- Keeps a valve's stem from being blown out by water pressure, also while the actuator is off.
- It must also centre the actuator on the valve. Both have a recess Ø55 x 3 mm; their faces meet at z = 0.
- Stem: Ø22, turns a quarter turn. Its circlip, Ø26.6, has its top at z -3.3.
- The valve's recess floor has a central counterbore Ø32.5; round it is solid iron.
- The actuator's turning output ends at z 3.
- Load: 16 bar on the stem and the O-ring round it, Ø27 in all, about 920 N upwards.
- Damp air; 3,000 a year.

A flat ring does both jobs, so it is laser cut from S235 plate and zinc plated.

- **Thickness 5 mm.** The two recesses leave 6 mm. The ring fills the valve's 3 mm, stands 2 mm into the actuator's and stays 1 mm clear of the turning output.
- **Outside 54.7 mm**, for an easy fit in both recesses.
- **Hole 22.5 mm.** The stem turns freely, but its 26.6 mm circlip cannot pass. It meets the ring after 0.3 mm.
- **Two M4 countersunk screws, 20 mm either side of the centre.** They clear the counterbore and lie flush under the actuator. Each carries 460 N, or 52 N/mm² on its thread.

The part in CadQuery (millimetres):

```python
"""Stem retainer, drawn from its underside, which lies on the valve's recess floor at the brief's z -3."""

import cadquery as cq

RECESS_D = 55
STEM_D = 22
RETAINER_T, RETAINER_SCREWS = 5, [(-20, 0), (20, 0)]

# also the F07 spigot
retainer = (
    cq.Workplane("XY")
    .circle((RECESS_D - 0.3) / 2)
    .circle(STEM_D / 2 + 0.25)
    .extrude(RETAINER_T)
    .faces(">Z")
    .workplane()
    .pushPoints(RETAINER_SCREWS)
    .cskHole(4.5, 9, 90)
)

result = retainer
```
